A classroom robot hangs each of its two gearmotors under its circuit board, and this part holds one there, gearbox against the board. The gearbox is 12 mm wide, 10 high and 9 long: three 0.8 mm brass plates, starting 0, 5.2 and 8.2 mm behind its front face, with bare gears between them that need their room 2.6 to 3.6 mm behind that face. Behind the gearbox comes the motor's can, 12 mm wide and 9.9 high. Measured from the same face and the shaft's line, the board has 2.4 mm holes 4.5 mm back and 9.1 mm to either side, for 2-56 screws from above and nuts 3.97 mm across flats and 1.6 mm thick. Fingers may press up on it with 30 N, a wheel is pushed onto the shaft with about 20 N, and the motor stalls at 28 mN m. Make 4,000 a year, for dry rooms.

The board itself can be one jaw of the clamp, so the bracket is a U that opens toward it, injection moulded in ABS.

The channel is 10.1 mm deep for a 10 mm gearbox. Two pointed ribs on its floor reach 0.2 mm into the gearbox's height and crush as the screws tighten, so the clamp doesn't depend on moulding tolerance. On each side wall, one rib stands behind the face plate and one ahead of the middle plate, both clear of the wide gear. The wheel's 20 N shears one pair at 20 / (2 × 0.75 × 9.6) = 1.4 MPa.

Nuts sit in hexagonal traps in the 4 mm ears, under 2.2 mm of plastic. The traps cut the 1.5 mm walls to about 0.8 mm. Even so, 30 N gives only about 1 MPa in the walls.

Small crush ribs hold nuts and gearbox in place until the screws are in. The walls have 0.5° of draft, and the floor is cored to 1.6 mm to keep the sections even.

CAD program (build123d, mm):

```python
"""Motor bracket, drawn upside down: the circuit board's underside is z = 0, and z runs down from it. The gearbox's front face lies at y = 0, the shaft's line at x = 0."""

import math
from build123d import *

CRUSH, CRUSH_RIB_D, RIB_LEAD_IN = 0.2, 0.6, 0.3  # crush ribs give twice the tolerance of a moulding
DRAFT, ROOT_RADIUS = 1, 0.4
SHUT_OFF = 3  # the lean of an edge along which a mould's halves shut on each other
MOTOR_W = 12
MOTOR_H = 10
PLATE_T = 0.8
MIDDLE_PLATE_Z = -5.2
GEARBOX_L = 9
BRACKET_W, BRACKET_H, BRACKET_CORNER = 15.4, 12.8, 0.8
BRACKET_L, BRACKET_WALL = 11.5, 1.6
BRACKET_PLAY, FLOOR_PLAY, BRACKET_DRAFT = 0.35, 0.1, 0.5
FLOOR_RIB_X, FLOOR_RIB_W = 4.4, 0.4  # crush ribs that press the gearbox plates to the circuit board
BRACKET_SCREW_SPAN, BRACKET_SCREW_BACK = 18.2, 4.5
EAR_W, EAR_T, NUT_SEAT = 6.6, 4, 2.2
LOCATING_RIB_W, LOCATING_RIB_H, LOCATING_PLAY = 0.75, 0.7, 0.2  # stand between the gearbox plates
BRACKET_LEAD_IN, LEAD_IN_ANGLE = 0.5, 30
MOUTH_BREAK = 0.1  # a chamfer round both ends of the channel; it widens toward the seat by SHUT_OFF
WALL_RIB_L, NUT_RIBS = 6, 3  # crush ribs keep motor and nuts in the bracket until it is screwed on
SCREW_HOLE = 2.4
SMALL_NUT_AF = 3.97
NUT_H = 1.6
NUT_PLAY = 0.2
UP = (Align.CENTER, Align.CENTER, Align.MIN)
EAR_HOLES = [(end * BRACKET_SCREW_SPAN / 2, BRACKET_SCREW_BACK) for end in (-1, 1)]


def crush_rib(length):
    """Runs up from its pointed end."""
    with BuildPart() as rib:
        Cone(CRUSH_RIB_D / 4, CRUSH_RIB_D / 2, RIB_LEAD_IN, align=UP)
        with Locations((0, 0, RIB_LEAD_IN)):
            Cylinder(CRUSH_RIB_D / 2, length - RIB_LEAD_IN, align=UP)
    return rib.part


def rib_offset(size):
    """From the middle of a part of this size to the axis of a crush rib that grips it."""
    return (size - CRUSH + CRUSH_RIB_D) / 2


def bracket_mouths():
    """The outline of the channel's chamfer on each end face of the bracket, facing outward."""
    height = MOTOR_H + FLOOR_PLAY + MOUTH_BREAK
    top = (MOTOR_W + BRACKET_PLAY) / 2 - height * math.tan(math.radians(BRACKET_DRAFT)) + MOUTH_BREAK
    foot = top + (height + BRACKET_WALL) * math.tan(math.radians(SHUT_OFF))  # runs out past the seat
    with BuildSketch(Plane.XY.rotated((90 - BRACKET_DRAFT, 0, 0))) as mouth:
        Polygon((foot, -BRACKET_WALL), (top, height), (-top, height), (-foot, -BRACKET_WALL), align=None)
    return [mouth.sketch, Pos(0, BRACKET_L) * Rot(0, 0, 180) * mouth.sketch]


depth = MOTOR_H + FLOOR_PLAY
ribs = [PLATE_T + LOCATING_PLAY + LOCATING_RIB_W / 2, -MIDDLE_PLATE_Z - LOCATING_PLAY - LOCATING_RIB_W / 2]
with BuildPart() as bracket:
    with BuildSketch():
        Rectangle(BRACKET_W, BRACKET_L, align=(Align.CENTER, Align.MIN))
    extrude(amount=BRACKET_H, taper=BRACKET_DRAFT)
    fillet(bracket.faces().sort_by(Axis.Z)[-1].edges().filter_by(Axis.Y), BRACKET_CORNER)
    with BuildSketch():  # ears
        with Locations((0, BRACKET_SCREW_BACK)):
            SlotCenterToCenter(BRACKET_SCREW_SPAN, EAR_W)
    extrude(amount=EAR_T, taper=DRAFT)
    with BuildSketch() as channel:  # for the gearbox
        with Locations((0, BRACKET_L / 2)):
            Rectangle(MOTOR_W + BRACKET_PLAY, BRACKET_L + 2)
        with Locations(*[(side * (MOTOR_W + BRACKET_PLAY) / 2, y) for side in (-1, 1) for y in ribs]):
            Rectangle(2 * LOCATING_RIB_H, LOCATING_RIB_W, mode=Mode.SUBTRACT)
    extrude(amount=depth, taper=BRACKET_DRAFT, mode=Mode.SUBTRACT)
    fillet(bracket.edges().filter_by_position(Axis.Z, depth - 0.01, depth + 0.01).filter_by(Axis.Y), ROOT_RADIUS)
    with BuildSketch(Plane.XY.offset(BRACKET_LEAD_IN)):  # walls and ribs lead it in
        offset(channel.sketch, -0.05, kind=Kind.INTERSECTION)
    extrude(amount=-BRACKET_LEAD_IN, taper=-LEAD_IN_ANGLE, mode=Mode.SUBTRACT)
    for mouth in bracket_mouths():
        extrude(mouth, amount=-BRACKET_WALL / 2, taper=45, mode=Mode.SUBTRACT)
    with Locations(*[(side * rib_offset(MOTOR_W), PLATE_T / 2 - MIDDLE_PLATE_Z, depth - WALL_RIB_L) for side in (-1, 1)]):  # crush ribs that grip the middle plate
        add(crush_rib(WALL_RIB_L))
    with BuildSketch(Plane.XZ.offset(-2 * MOUTH_BREAK)):  # crush ribs on the floor
        with GridLocations(2 * FLOOR_RIB_X, 0, 2, 1):
            Polygon((0, MOTOR_H - CRUSH), (FLOOR_RIB_W / 2, depth), (-FLOOR_RIB_W / 2, depth), align=None)
    extrude(amount=-GEARBOX_L)
    with BuildSketch(Plane.XY.offset(BRACKET_H)):  # the floor is cored to an even wall
        with Locations((0, BRACKET_L / 2)):
            RectangleRounded(BRACKET_W - 2 * BRACKET_WALL, BRACKET_L - 2 * BRACKET_WALL, 1)
    extrude(amount=depth + BRACKET_WALL - BRACKET_H, taper=DRAFT, mode=Mode.SUBTRACT)
    with BuildSketch(Plane.XY.offset(NUT_SEAT)):  # nut traps
        with Locations(*EAR_HOLES):
            RegularPolygon((SMALL_NUT_AF + NUT_PLAY) / 2, 6, major_radius=False, rotation=30)
    extrude(amount=BRACKET_H, taper=-BRACKET_DRAFT, mode=Mode.SUBTRACT)
    for x, y in EAR_HOLES:
        with BuildPart(mode=Mode.SUBTRACT):  # the trap's lead-in, outside the wall
            with BuildSketch(Plane.XY.offset(EAR_T - BRACKET_LEAD_IN)):
                with Locations((x, y)):
                    RegularPolygon((SMALL_NUT_AF + NUT_PLAY) / 2, 6, major_radius=False, rotation=30)
            extrude(amount=BRACKET_LEAD_IN, taper=-LEAD_IN_ANGLE)
            Box(BRACKET_W, 2 * BRACKET_L, BRACKET_H, align=UP, mode=Mode.SUBTRACT)
        with Locations(Location((x, y, NUT_SEAT + NUT_H), (180, 0, 180 * (x < 0)))), PolarLocations(rib_offset(SMALL_NUT_AF), NUT_RIBS):
            add(crush_rib(NUT_H))
    with Locations(*EAR_HOLES):
        Cylinder(SCREW_HOLE / 2, NUT_SEAT, align=UP, mode=Mode.SUBTRACT)

result = bracket.part
```
